Body of a linear stage; it carries two guide rails and both end plates, and bolts to a flat bed. 500 a year.

Heights from the bed, widths from the centre line:
- Rails: 7 x 600 mm, centres at ±21.5, seats 18 high, 40 M2 screws each at 15 mm pitch; one rail is the reference
- Between them runs a carriage boss 25.9 wide, its underside 8.5 high
- Bed: M3 socket screws from above, six pairs, 30 across, 100 along
- End plates, each end: four M3 at (±21, 15.3) and (±10, 4.2); two 3 mm dowels at (±17.5, 5), 3 mm out
- Against each end plate, in the trough: a steel plate 29 wide and 2.3 thick, its underside 8 high
- Sensors: square M3 nuts, 5.5 mm, anywhere along both sides
- Key access from below, on the centre line, 23 mm from mid-length toward the idle end
- Stage width 60; end plates 602 apart
- Load: 6,760 N down or up, 890 N lengthwise
- Dry cell, 10 to 40 °C

The section is constant over 602 mm and has an undercut slot in each side, so it is extruded in 6063-T6: 500 pieces use 300 m of profile a year. Rail seats and ends are then milled, because an extruded face isn't true enough for rails.

The trough is 30 wide with its floor at 7.5, which clears the boss by 2 mm a side and 1 mm below, and the steel plates at the ends by 0.5 mm a side and below. A shoulder 0.8 high locates the reference rail; the other seat is plain, so that its rail can be set parallel. With the full load upward, each of the carriage's four guide blocks lifts its rail with 6,760 / 4 = 1,690 N, and nearly all of that can fall on one screw, so rail screws must be class 12.9, with a proof load of 2.0 kN; class 8.8 has only 1.2 kN. An M2 x 6 screw has 3.5 mm of thread in the seat, about 17 mm² in shear, which at 125 MPa holds 2.1 kN.

Bed screws sit in counterbores 3.3 deep, with their heads 0.3 below the floor, so the boss passes over them. With the full load upward and the carriage over one pair, each of its screws takes up to 6,760 / 2 = 3,380 N, so bed screws must be class 12.9, with a proof load of 4.9 kN; class 8.8 has only 2.9 kN. The counterbores cut into the trough's walls, which lets a 5.5 mm head drop past the rail. Side slots have a 3.5 mm mouth and a room of 2.4 x 6 for the nuts. Dowel holes are 2.98, for a press fit. A 3.4 mm hole admits the key. Four tapped M3 holes also lie in the floor, on 150 x 20 mm.

The model, in CadQuery:

```python
"""Base. It stands on z = 0, with its idle end toward -x; END_SCREWS and DOWELS have their heights from the ball screw's axis, at AXIS_Z."""

import cadquery as cq

WIDTH = 60
HEIGHT = 33
AXIS_Z = 21.5  # height of the screw
LEAD_IN = 0.3  # chamfer at the dowel holes
PITCH = {2: 0.4, 2.5: 0.45, 3: 0.5}
CLEAR = {2: 2.4, 2.5: 2.9, 3: 3.4}
RUN_OUT = 2  # pitches drilled past a blind thread
RAIL_W = 7
RAIL_SPAN = 43
RAIL_PITCH = 15
RAIL_HOLES = 40
BLOCK_H = 8  # above the rail seat
CARRIAGE_L = 76
DECK_T = 7
NUT_SINK = 1  # the ball nut's rear face, under the carriage's idle end
BASE_L = 602
SEAT_Z = HEIGHT - DECK_T - BLOCK_H
WALL_W = 58
FOOT_H = 4
TROUGH_W = 30
FLOOR_Z = 7.5
TROUGH_R = 1
PROFILE_R = 0.4
SLOT_Z = 8.75
SLOT_MOUTH = 3.5
SLOT_LIP = 1.2
SLOT_ROOM = (2.4, 6)  # T-slot for square nuts M3 DIN 562
DATUM_H = 0.8  # shoulder for the reference rail
MOUNT_PITCH = 100  # for the host's socket screws M3 ISO 4762
MOUNT_PAIRS = 6
MOUNT_SPAN = 30
MOUNT_SINK_D = 6.35
MOUNT_SINK = 3.3
FLOOR_HOLES = (150, 20)  # tapped M3
KEY_HOLE_D = CLEAR[3]  # a key reaches the ball nut's set screw through the floor at mid-stroke
RAIL_THREAD = 4.3
END_THREAD = 5.3
END_SCREWS = [(s * u, v) for u, v in ((21, -6.2), (10, -17.3)) for s in (-1, 1)]
DOWEL_D = 3
DOWEL_L = 8
DOWEL_OUT = 3
DOWELS = [(s * 17.5, -16.5) for s in (-1, 1)]
DOWEL_FIT = 0.02  # tight in the base
DOWEL_ROOM = 1  # hole beyond a dowel's inner end
NUT_L = 28
NUT_SEAT = NUT_SINK + NUT_L  # depth of its bore in the carriage
NUT_X = NUT_SEAT - (NUT_L + CARRIAGE_L) / 2  # its middle and its set screw, from the middle of the carriage

DATUM_W = (RAIL_SPAN - RAIL_W - TROUGH_W) / 2
TOP_Z = SEAT_Z + DATUM_H
BASE_ENDS = [cq.Plane(origin=(s * BASE_L / 2, 0, AXIS_Z), xDir=(0, s, 0), normal=(s, 0, 0)) for s in (1, -1)]


def core(d):
    return d - PITCH[d]


def drilled(d, depth):
    return depth + RUN_OUT * PITCH[d]


def blind_thread(places, d, depth):
    """A blind threaded hole down from each point on the stack."""
    return places.cboreHole(core(d), d, depth, drilled(d, depth))


def at_profile_corner(edge):
    c = edge.Center()
    return abs(c.y) > TROUGH_W / 2 + 1 and FOOT_H - 1 < c.z < SEAT_Z - 1


def at_trough_corner(edge):
    c = edge.Center()
    return abs(c.y) < TROUGH_W / 2 + 1 and FOOT_H - 1 < c.z < SEAT_Z - 1


# the extrusion
base = (
    cq.Workplane("YZ")
    .rect(WALL_W, SEAT_Z, centered=(True, False))
    .extrude(BASE_L / 2, both=True)
    .moveTo(0, FOOT_H / 2)
    .rect(WIDTH, FOOT_H)
    .extrude(BASE_L / 2, both=True)
    .moveTo(0, FLOOR_Z + SEAT_Z / 2)
    .rect(TROUGH_W, SEAT_Z)
    .cutThruAll()
    .pushPoints([(s * WALL_W / 2, SLOT_Z) for s in (-1, 1)])
    .rect(3 * SLOT_LIP, SLOT_MOUTH)
    .cutThruAll()
    .pushPoints([(s * (WALL_W / 2 - SLOT_LIP - SLOT_ROOM[0] / 2), SLOT_Z) for s in (-1, 1)])
    .rect(*SLOT_ROOM)
    .cutThruAll()
)
base = base.edges("|X").filter(at_profile_corner).fillet(PROFILE_R)
base = base.edges("|X").filter(at_trough_corner).fillet(TROUGH_R)
base = (
    base.moveTo(-TROUGH_W / 2 - DATUM_W / 2, SEAT_Z + DATUM_H / 2)
    .rect(DATUM_W, DATUM_H)
    .extrude(BASE_L / 2, both=True)
)

# rail screws
base = blind_thread(
    base.copyWorkplane(cq.Workplane("XY", origin=(0, 0, SEAT_Z))).rarray(RAIL_PITCH, RAIL_SPAN, RAIL_HOLES, 2),
    2,
    RAIL_THREAD,
)

# mounting holes, their counterbores open upward through the trough's walls
base = (
    base.copyWorkplane(cq.Workplane("XY", origin=(0, 0, TOP_Z)))
    .rarray(MOUNT_PITCH, MOUNT_SPAN, MOUNT_PAIRS, 2)
    .cboreHole(CLEAR[3], MOUNT_SINK_D, TOP_Z - FLOOR_Z + MOUNT_SINK)
)

# holes in the floor
base = (
    base.copyWorkplane(cq.Workplane("XY", origin=(0, 0, FLOOR_Z)))
    .rarray(*FLOOR_HOLES, 2, 2)
    .hole(3)
    .pushPoints([(NUT_X, 0)])
    .hole(KEY_HOLE_D)
)

# screws and dowels at the ends
for end in BASE_ENDS:
    base = blind_thread(base.copyWorkplane(cq.Workplane(end)).pushPoints(END_SCREWS), 3, END_THREAD)
    base = base.pushPoints(DOWELS).cskHole(
        DOWEL_D - DOWEL_FIT,
        DOWEL_D - DOWEL_FIT + 2 * LEAD_IN,
        90,
        DOWEL_L - DOWEL_OUT + DOWEL_ROOM,
    )

result = base
```
